- Needed: 300 a year, one on each robot wrist.
- Covers the rear of a servomotor and its plugs where they stand out of the wrist's housing, and keeps hose water out (IP67).
- Datum: motor axis on the housing's rear face.
- Motor behind that face: 100 mm square for 41 mm, then 72 mm square up to 76 mm.
- Plugs: they reach 74 mm to one side of the axis; a lead bends 57 mm above it.
- Housing face: O-ring groove on a 177 wide x 147 high line, corner radius 14; four M6 at ±70 across and ±80 up.
- Room: the housing tilts ±125 degrees in a fork, about an axis 98 mm ahead of the face. The fork's cheeks stand 101 mm to each side, its root 295 mm from the tilt axis.

The hood carries no load, but it has to stay tight and pass through the fork. A sand casting in A356 with 5 mm walls gives a closed box without seams, and its mouth forms the joint.

The box is 180 wide, 130 high and 132 long. Inside, about 10 mm remains beside the power plug. At 184 mm over the flange it clears each cheek by 9 mm. Its far corner swings at √(230² + 65²) = 239 mm, inside the fork's 295.

The flange is 184 x 180 and 8 mm thick. It stands out above and below the box, so the four M6 lie outside the seal and can be reached from behind. Its face is milled flat, since the groove is in the housing. The walls lean 1.5 degrees so that the pattern draws, and the box's far edges are rounded 7 mm.

CAD program (build123d, mm):

```python
"""Motor hood, drawn standing on its mouth: the origin is the motor axis on the joint face, z points to the rear, and the height lies along y."""

import math
from collections import namedtuple
from functools import cache
from build123d import *

DRAFT = 1.5
STOCK = 4  # on cast faces that are machined
LEAD = 0.8  # lead-in of bores and spigots
PITCH = {3: 0.5, 4: 0.7, 5: 0.8, 6: 1, 8: 1.25, 10: 1.5, 12: 1.75, 16: 2, 24: 3}
TAP_DRILL = {3: 2.5, 4: 3.3, 5: 4.2, 6: 5, 8: 6.8, 10: 8.5, 12: 10.2, 16: 14, 24: 21}
CLEAR = {3: 3.4, 4: 4.5, 5: 5.5, 6: 6.6, 8: 9, 10: 11, 12: 13.5, 16: 17.5}
DRILL_POINT, LARGEST_DRILL = 140, 18  # larger holes have a flat bottom
COVER_WALL = 5
HOOD_L, HOOD_W, HOOD_H, HOOD_FLANGE, HOOD_SCREWS = 132, 180, 130, (184, 180, 8), (140, 160)
O_GROOVE = (3, 1.6)
Flat = namedtuple("Flat", "on w h r band rise", defaults=(None, STOCK + 1))  # a milled face: a rounded rectangle, or a band along its rim
Bore = namedtuple("Bore", "on d depth core", defaults=(0,))  # core: the width of the opening that is there before
Step = namedtuple("Step", "on d rim rise")  # the back of a flange, cut from d out to its rim
Holes = namedtuple("Holes", "on points d depth kind sink rise fine point", defaults=("drill", None, 0, 0, DRILL_POINT))  # sink: (d, depth); rise: metal above the plane; fine: pitch; point: of the drill
Groove = namedtuple("Groove", "on w h r")  # for an O-ring, along a rounded rectangle
Slot = namedtuple("Slot", "on length d depth")  # with round ends, along the plane's x
SLOPE = math.tan(math.radians(DRAFT))


def facing(way, x=0, y=0, z=0):
    """The plane through a point that looks along "+x", "-y" and so on."""
    normal = [(way[1] == axis) * (1 if way[0] == "+" else -1) for axis in "xyz"]
    return Plane((x, y, z), x_dir=(0, 1, 0) if way[1] == "x" else (1, 0, 0), z_dir=normal)


def moved_to(on, u, v, w=0):
    return Plane(on.from_local_coords((u, v, w)), x_dir=on.x_dir, z_dir=on.z_dir)


def grid_of(w, h):
    return [(a * w / 2, b * h / 2) for a, b in ((1, 1), (-1, 1), (-1, -1), (1, -1))]


def belt(circles, grow=0):
    """The outline that runs anticlockwise round circles (u, v, r); a negative r is a hollow corner."""
    circles = [(Vector(u, v), r + grow) for u, v, r in circles]
    if len(circles) == 1:
        return Wire.make_circle(circles[0][1], Plane(circles[0][0]))
    runs, edges = [], []
    for (a, ra), (b, rb) in zip(circles, circles[1:] + circles[:1]):
        angle = math.atan2((b - a).Y, (b - a).X) - math.acos((ra - rb) / (b - a).length)
        out = Vector(math.cos(angle), math.sin(angle))
        runs.append((a + out * ra, b + out * rb))
    for (a, b), (c, _) in zip(runs, runs[1:] + runs[:1]):
        edges.append(Edge.make_line(a, b))
        if (c - b).length > 1e-6:
            edges.append(Edge.make_tangent_arc(b, b - a, c))
    return Wire(edges)


def corners(points):
    """The circles that round an anticlockwise polygon of (u, v) or (u, v, radius)."""
    circles = []
    for before, here, after in zip(points[-1:] + points[:-1], points, points[1:] + points[:1]):
        at, r = Vector(*here[:2]), here[2] if len(here) > 2 else 0
        a, b = (Vector(*before[:2]) - at).normalized(), (Vector(*after[:2]) - at).normalized()
        centre = at + (a + b) * (r / abs(a.cross(b).Z)) if r else at
        circles.append((centre.X, centre.Y, math.copysign(r, b.cross(a).Z)))
    return circles


def turned(profile, on=Plane.XY):
    """An anticlockwise profile of (r, z) or (r, z, radius), revolved about the plane's normal."""
    return on * Solid.revolve(Plane.XZ * Face(belt(corners(profile))), 360, Axis.Z)


def prism(on, circles, height):
    return Solid.extrude(on * Face(belt(circles)), on.z_dir * height)


def oblong(w, h, r, u=0, v=0):
    """The circles of a rounded rectangle, a slot or a disc."""
    return list(dict.fromkeys((u + a, v + b, r) for a, b in grid_of(w - 2 * r, h - 2 * r)))


def pad(on, circles, up, down=0, edge=0, slope=SLOPE):
    """A boss that leaves the plane with draft, to one side or both, its far edges rounded."""
    heights = [-down] * bool(down) + [0, up]
    solid = Solid.make_loft([on.offset(h) * belt(circles, -slope * abs(h)) for h in heights], ruled=True)
    level = lambda e, h: all(abs(on.to_local_coords(e @ t).Z - h) < 1e-3 for t in (0, 0.5))
    return solid.fillet(edge, [e for e in solid.edges() if any(h and level(e, h) for h in heights)]) if edge else solid


def drilled_depth(holes):
    """How deep the drill's full diameter goes: a tapped hole has three pitches of run-out."""
    return holes.depth + {"tap": 3 * PITCH.get(holes.d, holes.fine), "ream": 2}.get(holes.kind, 0)


def drill_size(holes):
    if holes.fine:
        return holes.d - holes.fine
    return TAP_DRILL[holes.d] if holes.kind == "tap" else holes.d - 0.15 * (holes.kind == "ream")


def swarf(cut):
    """The solids that one machining feature takes away."""
    if isinstance(cut, Flat):
        return [prism(cut.on, oblong(cut.w, cut.h, cut.r), cut.rise)]
    if isinstance(cut, Groove):
        outer, inner = [belt(oblong(cut.w, cut.h, cut.r), s * O_GROOVE[0] / 2) for s in (1, -1)]
        return [Solid.extrude(cut.on.offset(1) * Face(outer, [inner]), cut.on.z_dir * (-1 - O_GROOVE[1]))]
    r = cut.d / 2
    if isinstance(cut, Slot):
        return [prism(cut.on.offset(1), oblong(cut.length, cut.d, r), -1 - cut.depth)]
    if isinstance(cut, Step):
        return [turned([(r, 0), (cut.rim / 2 + 5, 0), (cut.rim / 2 + 5, cut.rise), (r, cut.rise)], cut.on)]
    if isinstance(cut, Bore):
        return [turned([(0, -cut.depth), (r, -cut.depth), (r, -LEAD), (r + LEAD + 0.2, 0.2), (0, 0.2)], cut.on)]
    core, deep, top = drill_size(cut) / 2, drilled_depth(cut), cut.rise + 1
    profile = [(0, -deep - core / math.tan(math.radians(cut.point / 2)) * (cut.d <= LARGEST_DRILL)), (core, -deep)]
    profile += [(core, -cut.depth), (r, -cut.depth)] * (core < r)
    profile += [(r, -cut.sink[1]), (cut.sink[0] / 2, -cut.sink[1]), (cut.sink[0] / 2, top)] if cut.sink else [(r, top)]
    hole = turned(profile + [(0, top)])
    return [moved_to(cut.on, *p) * hole for p in cut.points]


def machine(cuts):
    """Cuts faces and bores, then holes into the part that is being built."""
    for cut in cuts.values():
        if not isinstance(cut, Holes):
            add(swarf(cut), mode=Mode.SUBTRACT, clean=False)
    add([s for cut in cuts.values() if isinstance(cut, Holes) for s in swarf(cut)], mode=Mode.SUBTRACT, clean=False)


@cache
def motor_hood_skin():
    with BuildPart() as skin:
        add(pad(facing("+z", z=-STOCK), oblong(*HOOD_FLANGE[:2], 10), HOOD_FLANGE[2] + STOCK, edge=1.5))
        add(pad(Plane.XY, oblong(HOOD_W, HOOD_H, 14), HOOD_L, edge=7))
    return skin.part


def motor_hood_room():
    return pad(facing("+z", z=-STOCK - 1), oblong(HOOD_W - 2 * COVER_WALL, HOOD_H - 2 * COVER_WALL, 9), HOOD_L + STOCK + 1 - COVER_WALL, edge=3)


def motor_hood_cuts():
    return {"joint face": Flat(facing("-z"), HOOD_FLANGE[0] + 16, HOOD_FLANGE[1] + 16, 25, 50),
            "screws": Holes(facing("+z", z=HOOD_FLANGE[2]), grid_of(*HOOD_SCREWS), CLEAR[6], HOOD_FLANGE[2] + 3)}


with BuildPart() as hood:
    add(motor_hood_skin())
    add(motor_hood_room(), mode=Mode.SUBTRACT)
    machine(motor_hood_cuts())

result = hood.part
```
